- Turns a toothed belt through 180° at the tip of a gripper arm.
- Belt: AT3 (3 mm pitch), 20 mm wide. Its two strands must run parallel, with their pitch lines 34.4 mm apart.
- Bearings: two sealed 15 × 28 × 7 mm, C3 play, on a fixed axle. Their outer rings turn with the pulley and must stay tight.
- Height free for the wheel: 21.8 mm.
- Load: up to 2,360 N toward the gripper's centre if a jaw is blocked. Normal load is far lower.
- Motion: 30 mm of belt back and forth, up to 150 mm/s.
- Surroundings: closed housing, 5 to 90 °C. Low mass matters.
- 900 a year.

The strand spacing settles the tooth count: π × 34.4 / 3 = 36. That is a stock size of toothed aluminium bar, so I saw off blanks, face and chamfer them, and bore them for the bearings. No teeth have to be cut.

The wheel is 21 mm wide for the 20 mm belt, and 0.5 mm chamfers lead the belt on. Each end has a 7 mm deep seat. A 26 mm waist between them leaves a lip of about 1 mm for the outer rings to stop on. From the bearing seat to the bottom of a tooth gap there is 1.9 mm of metal.

Aluminium outgrows the steel rings when warm: 28 × 11 × 10⁻⁶ × 70 = 0.022 mm from 20 to 90 °C. The seats are therefore bored 0.04 mm under the ring's size, and still grip at 90 °C. The C3 play allows for that tighter fit.

CAD program (CadQuery, mm):

```python
"""Pulley."""

from math import pi, radians, tan
import cadquery as cq

LEAD = 0.3
BELT_PITCH = 3
BELT_LAND = 0.2
TOOTH_TIP, TOOTH_H, TOOTH_ANGLE = 1.5, 1.1, 25  # the AT3 tooth
TOOTH_ROOT = TOOTH_TIP + 2 * TOOTH_H * tan(radians(TOOTH_ANGLE))
PULLEY_TEETH = 36
STRAND = PULLEY_TEETH * BELT_PITCH / (2 * pi)
PULLEY_BEARING = (15, 28, 7)  # 6902 in the pulleys
SNUG = 0.04  # off the bearing's seat; the aluminium pulley still grips its rings at 90 C
WHEEL_W = 21
WHEEL_LIP = 1
WHEEL_LEAD = 0.5
COMB_FACE = STRAND - BELT_LAND

TOOTH_GAP = [(-TOOTH_H, -TOOTH_TIP / 2), (0, -TOOTH_ROOT / 2), (0, TOOTH_ROOT / 2), (-TOOTH_H, TOOTH_TIP / 2)]


def wheel_blank(d, bearing):
    """Its chamfers lead the belt on."""
    r = d / 2
    seat_r = (bearing[1] - SNUG) / 2
    waist_r = bearing[1] / 2 - WHEEL_LIP
    side = [
        (waist_r, bearing[2]),
        (seat_r, bearing[2]),
        (seat_r, LEAD),
        (seat_r + LEAD, 0),
        (r - WHEEL_LEAD, 0),
        (r, WHEEL_LEAD),
    ]
    section = side + [(x, WHEEL_W - z) for x, z in reversed(side)]
    return cq.Workplane("XZ").polyline(section).close().revolve(360, (0, 0), (0, 1))


tooth_gap = cq.Workplane("XY").polyline(TOOTH_GAP).close().extrude(WHEEL_W).val()
gaps = (
    cq.Workplane("XY")
    .polarArray(COMB_FACE, 0, 360, PULLEY_TEETH)
    .eachpoint(lambda loc: tooth_gap.moved(loc))
)

result = wheel_blank(2 * COMB_FACE, PULLEY_BEARING).cut(gaps)
```
